Design the right-hand lengthwise member, seen from the front, of a spraying drone's frame, 400 a year, for rain and pesticide mist. Positions are from its middle, plus toward the tail: at ±269 mm an arm bracket outside and a cross member inside share four M6 bolts, 34 mm apart along and 36 in height, at 11 kN each; at ±249 a leg socket underneath takes four M5 on 24 × 54 mm; outside at ±120 a clip takes two M4, 14 mm apart in height, and a third on top (rear) or underneath (front), 25 mm in from the outer face; inside at +164 and +198, 8 mm above mid-height, a battery guide takes M4; on top go M4 at +56 and +80, M3 at −189 and +295, and a 2 mm lead at +232, all on the centre line but the M3 at −189, 5 mm inward of it, and the lead, 6 mm inward; bundles of leads up to 4.5 mm thick cross both sides near ±260, outside through a gland in the bracket; plugs close both ends. Each end's rotor lifts 274 N at ±670 mm, against weight hung at the middle.

The rotors bend the member by 274 N × 0.67 m = 184 N m. A 40 × 60 × 2 mm box section in 6061-T6 has a modulus of 6,240 mm³, so it sees 29 MPa between its holes. It is a stock profile, sawn to 616 mm and drilled on four faces, with no tool to pay for.

A 2 mm wall gives an M4 screw fewer than three turns, so the screws' holes of 5, 6 and 7 mm take closed rivet nuts, which also keep water out. Each has a 0.5 mm countersink for the nut's head.

The 11 kN bolts would crush the hollow section. Their holes are therefore 12.2 mm in the outer wall and 8 mm in the inner one: a spacer passes the first and stands on the second. The leads cross through 22 mm holes outside and 24 mm holes inside, where a grommet protects them.

The part in FreeCAD (millimetres):

```python
"""Right rail."""

import FreeCAD as App
import Part
from FreeCAD import Vector

RAIL_X, RAIL_W, RAIL_H, RAIL_WALL, RAIL_R, RAIL_END = 154, 40, 60, 2, 3, 308
RAIL_TOP = RAIL_H / 2
CELL_HOLES_Y = (56, 80)  # M4, for the tank's load cells
CROSS_Y = 269
PORT_Y = 17
PORT_Z = 18
CABLE_Y, RAIL_CABLE_D, HARNESS_Y, HARNESS_D, ANTENNA_HOLE, ANTENNA_HOLE_D = 259, 22, 262, 24, (148, 232), 6
SPACER_D = 12
DOWEL_D = 8
RIVET_NUTS = {3: (5, 12), 4: (6, 15), 5: (7, 17)}
NUT_HEAD = 0.5
CLIP_Y = 120
CLIP_SCREWS_Z = (7, -7)
CLIP_FOOT_SCREW = 25
GUIDE_Y = 181
GUIDE_SCREWS = (-17, 17)
GUIDE_SCREW_Z = 8
SOCKET_Y = (-249, 249)
SOCKET_SCREWS = [(x, y) for x in (-12, 12) for y in (-27, 27)]
FRONT_TAB = (149, -189)
REAR_WELL = (154, 295)
UP, DOWN = (0, 0, 1), (0, 0, -1)


def rounded_bar(width, height, radius):
    """A bar along y, centred on the origin, with its long edges rounded."""
    bar = Part.makeBox(width, 2 * RAIL_END, height, Vector(-width / 2, -RAIL_END, -height / 2))
    return bar.makeFillet(radius, [e for e in bar.Edges if abs(e.Length - 2 * RAIL_END) < 1e-6])


def drill(shape, points, way, d, depth):
    return shape.cut([Part.makeCylinder(d / 2, depth, Vector(*p), Vector(*way)) for p in points])


def lead_in(shape, points, way, d, size=0.5):
    return shape.cut([Part.makeCone(d / 2 + size, d / 2 - 0.2, size + 0.2, Vector(*p), Vector(*way)) for p in points])


def rail_holes(side):
    """For each face of the box section, the way into it and its holes: (use, diameter, mouths)."""
    out, top, ends = side * RAIL_W / 2, RAIL_TOP, (-1, 1)
    bolts = [(end * CROSS_Y + y, z) for end in ends for y in (-PORT_Y, PORT_Y) for z in (-PORT_Z, PORT_Z)]
    foot = out - side * CLIP_FOOT_SCREW
    return {
        (-side, 0, 0): [("crush spacers", SPACER_D + 0.2, [(out, y, z) for y, z in bolts]), ("cable ways", RAIL_CABLE_D, [(out, end * CABLE_Y, 0) for end in ends]),
                        ("rivet nuts of the arm clips", RIVET_NUTS[4][0], [(out, end * CLIP_Y, z) for end in ends for z in CLIP_SCREWS_Z])],
        (side, 0, 0): [("dowels of the spacers", DOWEL_D, [(-out, y, z) for y, z in bolts]), ("grommets of the harness", HARNESS_D, [(-out, end * HARNESS_Y, 0) for end in ends]),
                       ("rivet nuts of the battery guide", RIVET_NUTS[4][0], [(-out, GUIDE_Y + y, GUIDE_SCREW_Z) for y in GUIDE_SCREWS])],
        DOWN: [("antenna lead", ANTENNA_HOLE_D, [(side * (ANTENNA_HOLE[0] - RAIL_X), ANTENNA_HOLE[1], top)]), ("rivet nuts of rear clip and load cell", RIVET_NUTS[4][0], [(foot, CLIP_Y, top), *((0, y, top) for y in CELL_HOLES_Y)]),
               ("rivet nuts of the covers", RIVET_NUTS[3][0], [(side * (x - RAIL_X), y, top) for x, y in (FRONT_TAB, REAR_WELL)])],
        UP: [("rivet nuts of the legs", RIVET_NUTS[5][0], [(x, middle + y, -top) for middle in SOCKET_Y for x, y in SOCKET_SCREWS]),
             ("rivet nut of the front clip", RIVET_NUTS[4][0], [(foot, -CLIP_Y, -top)])],
    }


side = 1

rail = rounded_bar(RAIL_W, RAIL_H, RAIL_R).cut(
    rounded_bar(RAIL_W - 2 * RAIL_WALL, RAIL_H - 2 * RAIL_WALL, RAIL_R - RAIL_WALL))
for way, holes in rail_holes(side).items():
    for use, d, mouths in holes:
        rail = drill(rail, mouths, way, d, RAIL_WALL + 1)
        if "rivet nut" in use:
            rail = lead_in(rail, mouths, way, d, NUT_HEAD)

result = rail
Part.show(result)
```
